A mower's deck is raised by an actuator on each side, whose rear eye hangs on an 8 mm pin between the side wall and a second support that we need here. With the pin's axis as datum, the support stands on a flat rail 36 mm below. The eye is 23 mm wide, and the gap from the wall's inner face to the support must be 24 mm. The actuator's gear case, 38 mm wide, begins 12 mm ahead of the pin and reaches from 19 mm below it to 54 mm above. At its peak the actuator pushes rearward with 1,800 N, shared equally with the wall. Annual need: 1,000, for use in mud and spray.

One flat plate on edge does this: 4.76 mm S235, laser-cut and welded to the rail.

The gear case overlaps the plate sideways, so the plate has to end before it. Its front edge is rounded and stops 11.2 mm ahead of the pin, and the whole plate leans back from there. Its foot runs from 8 to 62 mm behind the pin, which puts the weld on the side towards which the actuator pushes.

Half the peak is 900 N. At the foot that gives 900 x 36 = 32,400 N mm over a section of 54 x 4.76 mm, or 14 MPa. The pin bears with 900 / (8 x 4.76) = 24 MPa. The hole is 8.3 mm, with at least 6 mm of metal round it. The low stresses let me use plain mild steel. Bare, it would rust in mud and spray, so it is painted with the frame after welding.

The part in FreeCAD (millimetres):

```python
"""Actuator lug."""

import FreeCAD as App
import Part
from FreeCAD import Vector
from math import acos, sin, tan

PLATE_T = 4.76
ACTUATOR_PIN = (-93, 360)
RAIL_Z = 324


def outline(corners, y=0):
    """A face in the XZ plane at y through corners (u, v) or (u, v, radius)."""
    points, stops = [Vector(c[0], y, c[1]) for c in corners], []
    for i, corner in enumerate(corners):
        p = points[i]
        a, b = (points[i - 1] - p).normalize(), (points[(i + 1) % len(points)] - p).normalize()
        if len(corner) > 2 and corner[2]:
            half = acos(a.dot(b)) / 2
            reach = corner[2] / tan(half)
            stops.append((p + a * reach, p + (a + b).normalize() * (corner[2] * (1 / sin(half) - 1)), p + b * reach))
        else:
            stops.append((p,))
    edges = []
    for stop, following in zip(stops, stops[1:] + stops[:1]):
        if len(stop) == 3:
            edges.append(Part.Arc(*stop).toShape())
        if (following[0] - stop[-1]).Length > 1e-6:
            edges.append(Part.LineSegment(stop[-1], following[0]).toShape())
    return Part.Face(Part.Wire(edges))


foot = RAIL_Z - ACTUATOR_PIN[1]
plate = outline([(8, foot), (62, foot), (-2, 15, 9), (-13, 1, 9)], -PLATE_T / 2)
lug = plate.extrude(Vector(0, PLATE_T, 0))
lug = lug.cut(Part.makeCylinder(8.3 / 2, PLATE_T, Vector(0, -PLATE_T / 2, 0), Vector(0, 1, 0)))

result = lug
Part.show(result)
```
